A dark visor covers the upper face of a toy robot dog and keeps its two glowing eye lenses in place.

Datum: the head's middle plane; x forward and z up from the axis of the dog's shoulders.
- It lies in a recess 1.1 mm deep and follows the face's curved surface, which is supplied as a reference surface. The recess's lower edge is at z 86.5 in the middle and 76.5 at the sides, y ±32. Its rear edge, the brow, curves as seen from the side through x 26.5 at z 103.5, x 20.5 at z 87.5 and x 27 at z 78.
- The lenses are ovals of about 16 x 13.8 mm at y ±16.2, z 93, falling 30° outward. Each has a flange 0.7 mm wider all round, level with the recess's floor.
- Behind the recess, at y 0, z 95, a cup of 4.3 mm bore ends at x 28.5. Its floor is 1.6 mm thick, and a 2 x 6 mm thread-forming screw can come from behind.
- No fastener may show in front. It must stay on at a 90 N pull.
- 200,000 a year, for indoor play.

The visor has to look clean from the front and act as the lid over the lenses. I mould it in ABS, pulled forward, so its show face comes finished from the mould.

It is about 1.4 mm thick: it fills the recess and stands 0.3 mm proud of the face, so small differences in level don't show as a step down. At the brow its edge keeps 0.1 mm from the recess, which helps to locate it.

The eye openings clear the lenses by 0.05 mm all round and are smaller than the flanges, so the lenses cannot come out forward. They need no fixings of their own.

One post, 4.2 mm across, reaches back into the cup and takes the screw in a 1.5 mm hole. The screw goes 4.4 mm into the post; less its 1.6 mm point and the hole's 0.2 mm lead-in, the thread holds over 2.6 mm: 90 N / (3.14 x 2 x 2.6) = 5.5 MPa in shear, low for ABS.

The model, in CadQuery:

```python
"""Visor."""

import math
import cadquery as cq

DRAFT, HOLE_DRAFT = 1, 0.6
GAP = 0.1
SMALL = dict(length=6, pilot=1.5, boss=4.2, floor=1.6)       # thread-forming pan heads


def centred(*rows):
    return tuple((x, -half, half, *rest) for x, half, *rest in rows)


HEAD_SEAM = 9
HEAD_RIM = (HEAD_SEAM, 36, 36, 111, 66.5)
FACE = dict(
    rows=centred(HEAD_RIM, (18, 35.5, 36.5, 110.5, 66.5), (29, 32.5, 37.5, 104.5, 66),
                 (39, 30, 42, 88.5, 66), (50, 24, 46, 85, 67), (60, 18, 52, 80.5, 68),
                 (65.5, 6, 59.5, 77.5, 67.5)),
    full=(2.3, 2.8), closed=(False, True), steps=21,
)
VISOR_FOOT = ((0, 86.5), (13, 85.5), (22, 82.5), (28.5, 78), (32, 76.5), (40, 76.5))    # y, z
VISOR_BROW = ((29, 108), (26.5, 103.5), (24, 99.5), (21, 94), (20.5, 87.5), (23, 81.5), (27, 78), (33, 75.5))  # x, z
VISOR_PLAN = ((45.5, 0), (45, 7.5), (43, 15), (40.5, 22), (38, 26.5), (33, 32), (15, 40))    # x, y
VISOR_DEEP, VISOR_PROUD = 1.1, 0.3
VISOR_SCREW = (28.5, 0, 95)
EYE_AT, EYE, EYE_TILT = (16.2, 93), (8, 6.9), -30                      # as seen from ahead


def tan(degrees):
    return math.tan(math.radians(degrees))


def both(half, middle=0):
    return middle - half, middle + half


def post(at, screw, length):
    """A screw post that runs forward from its mouth, with the hole that the screw cuts its thread in."""
    lead, depth = 0.2, screw["length"] - screw["floor"] + 0.8
    pilot, boss = screw["pilot"] / 2, screw["boss"] / 2
    mouth = pilot + (depth - lead) * tan(HOLE_DRAFT)
    return (
        cq.Workplane("XY", origin=at)
        .polyline([
            (depth, 0), (depth, pilot), (lead, mouth), (0, mouth + lead),
            (0, boss - lead), (lead, boss),
            (length, boss + length * tan(DRAFT)), (length, 0),
        ])
        .close()
        .revolve(360, (0, 0, 0), (1, 0, 0))
    )


def blend(rows, t):
    """The row at t, 0 to 1, on the cubic B-spline of these control rows."""
    spans = len(rows) - 3
    knots = [min(max(k - 3, 0), spans) for k in range(len(rows) + 4)]
    i = min(int(t * spans), spans - 1)
    near = list(rows[i:i + 4])
    for level in (1, 2, 3):
        for j in range(3, level - 1, -1):
            share = (t * spans - knots[i + j]) / (knots[i + j + 4 - level] - knots[i + j])
            near[j] = [a + (b - a) * share for a, b in zip(near[j - 1], near[j])]
    return near[3]


def inset_rows(skin, wall):
    """The skin's control rows, moved in by the wall, with a small flat at each closed end."""
    def tip(row):
        return (row[0], *both(1, (row[1] + row[2]) / 2), *both(0.6, row[5]), row[5])

    control, closed = skin["rows"], skin["closed"]
    rows = [tip(control[0])] * closed[0] + list(control) + [tip(control[-1])] * closed[1]
    moved, last = [], len(control) - 1
    for k, row in enumerate(control):
        at = k + closed[0]
        a, b = rows[max(at - 1, 0)], rows[min(at + 1, len(rows) - 1)]
        slopes = [math.atan2((b[i] - a[i]) * (-1) ** i, b[0] - a[0]) for i in range(1, 5)]
        shift = {0: closed[0], last: -closed[1]}.get(k, sum(map(math.sin, slopes)) / 4)
        sizes = [row[i] - (-1) ** i * wall * (1 - shift * math.sin(s)) / math.cos(s) for i, s in enumerate(slopes, 1)]
        moved.append((row[0] + wall * shift, *sizes, row[5]))
    return [tip(moved[0])] * closed[0] + moved + [tip(moved[-1])] * closed[1]


def even_rows(control, count):
    """Rows at even steps along the skin, so that the loft through them doesn't bulge."""
    fine = [blend(control, k / 400) for k in range(401)]
    run = [0]
    for a, b in zip(fine, fine[1:]):
        run.append(run[-1] + math.hypot(b[0] - a[0], max(abs(q - p) for p, q in zip(a[1:5], b[1:5]))))
    steps = [run[-1] * k / (count - 1) for k in range(count)]
    return [fine[next((i for i, length in enumerate(run) if length >= step), 400)] for step in steps]


def section(row, full):
    """Two superellipse arcs across x."""
    x, y0, y1, z0, z1, mid = row
    y, half, edges = (y0 + y1) / 2, (y1 - y0) / 2, []
    for high, power in ((z1 - mid, full[0]), (z0 - mid, full[1])):
        points = []
        for k in range(15):
            c, s = math.cos(k * math.pi / 14), abs(math.sin(k * math.pi / 14))
            r = (abs(c) ** power + s ** power) ** (-1 / power)
            points.append(cq.Vector(x, y + half * r * c, mid + high * r * s))
        ends = [cq.Vector(0, 0, s * high * math.pi / 14) for s in (1, -1)]
        edges.append(cq.Edge.makeSpline(points, tangents=ends, parameters=list(range(15)), scale=False))
    return cq.Wire.assembleEdges(edges)


def body(skin, wall):
    """The solid that far inside the skin. It runs past open ends, so that a shell is the one less the other."""
    rows = even_rows(inset_rows(skin, wall), skin["steps"])
    for closed, end, near in zip(skin["closed"], (0, -1), (1, -2)):
        if not closed:
            beyond = [rows[end][0] + (rows[end][0] - rows[near][0]) * 0.8, *rows[end][1:]]
            rows = rows + [beyond] if end else [beyond] + rows
    return cq.Solid.makeLoft([section(row, skin["full"]) for row in rows])


def crown_patch(half, bottom):
    curve = [(x, -y) for x, y in half[:0:-1]] + list(half)
    return cq.Workplane("XY", origin=(0, 0, bottom)).spline(curve).close().extrude(60)


def visor_zone(inset=0):
    """All that lies above the visor's lower edge and ahead of its brow."""
    fall = 50 * tan(DRAFT)
    foot = [(y, z + inset + fall / 2) for y, z in [*((-y, z) for y, z in VISOR_FOOT[:0:-1]), *VISOR_FOOT]]
    brow = [(x + inset, z) for x, z in VISOR_BROW]
    outline = (
        cq.Workplane("YZ", origin=(15, 0, 0))
        .spline(foot).lineTo(40, 120).lineTo(-40, 120).close()
    )
    above = cq.Solid.extrudeLinear(outline.val(), [], cq.Vector(50, 0, -fall))
    ahead = (
        cq.Workplane("XZ", origin=(0, -45, 0))
        .spline(brow).lineTo(60, 70).lineTo(60, 110).close()
        .extrude(-90)
    )
    return cq.Workplane(obj=above).intersect(ahead)


def eye_prism(side, grow):
    """It narrows toward the front by the draft."""
    plane = cq.Plane(origin=(0, side * EYE_AT[0], EYE_AT[1]), xDir=(0, side, tan(EYE_TILT)), normal=(1, 0, 0))
    front, back = 46, 12
    small = grow - 0.2
    large = small + (front - back) * tan(DRAFT)
    return (
        cq.Workplane(plane)
        .workplane(offset=front)
        .ellipse(EYE[0] + small, EYE[1] + small)
        .workplane(offset=back - front)
        .ellipse(EYE[0] + large, EYE[1] + large)
        .loft(ruled=True)
    )


visor = (
    visor_zone(GAP)
    .intersect(cq.Workplane(obj=body(FACE, -VISOR_PROUD)))
    .intersect(crown_patch(VISOR_PLAN, 60))    # a land in place of a feather edge
    .cut(cq.Workplane(obj=body(FACE, VISOR_DEEP - 0.03)))
    .union(post(VISOR_SCREW, SMALL, 14).intersect(cq.Workplane(obj=body(FACE, 0.4))))
)
for side in (1, -1):
    visor = visor.cut(eye_prism(side, 0.05))

result = visor
```
